The sensing head on top of a drone has a blue status lamp. This part covers it and spreads its light upward and sideways.

- Datum: underside of the head's crown, on the lamp's axis.
- The crown is 1.2 mm thick, domed to a radius of 89 mm underneath, with a 5.1 mm hole.
- The lamp sits on a circuit board 4.9 mm below the datum.
- Fitted from inside and glued to the crown; it must not pull out upward.
- The light has to show above the crown from the side, but the part may add no more than 1.5 mm to the drone's height.
- Outdoors in dry weather, 0 to 40 °C; knocks in a bag.
- Quantity: 60,000 a year.

Light, knocks and a small size point to PC, injection moulded in a clear blue tint.

The plug is 5.0 mm across, which leaves 0.1 mm in the hole. Its top is part of a ball of 4 mm radius. The edge comes out level with the crown and the middle stands 0.9 mm proud, enough to be seen from the side.

A flange 6.8 mm across stays under the crown, so the dome cannot pull out. Only the glue between flange and crown keeps it from being pushed in. Its flat top lies 0.06 mm below the datum, because the domed crown comes down by about that much at the flange's rim. A tapered pocket 1.1 mm deep, 3 mm wide at its mouth, opens toward the lamp and thins the middle to 2.1 mm. The gate is on the rim of the flange, where the crown hides it.

CAD program (OpenSCAD, mm):

```openscad
// Head dome. From the underside of the cap's crown.

$fn = 96;

WALL = 1.2;
DOME_D = 5;
eps = 0.01;

// A round boss or core pin that narrows by its draft.
module peg(z, diameter, length, draft = 0) {
    translate([0, 0, z])
        cylinder(h = length, r1 = diameter / 2, r2 = diameter / 2 - length * tan(draft));
}

// A ball whose top is at this height.
module crown(top, radius) {
    translate([0, 0, top - radius])
        rotate_extrude()
            intersection() {
                circle(radius);
                translate([0, -radius - 1])
                    square([radius + 1, 2 * radius + 2]);
            }
}

difference() {
    union() {
        intersection() {
            peg(-0.5, DOME_D, 4);
            crown(WALL + 0.9, 4);
        }
        peg(-1.1, DOME_D + 1.8, 1.04);
    }
    peg(-1.1 - eps, DOME_D - 2 + 2 * eps * tan(10), 1.1 + eps, draft = 10);
}
```
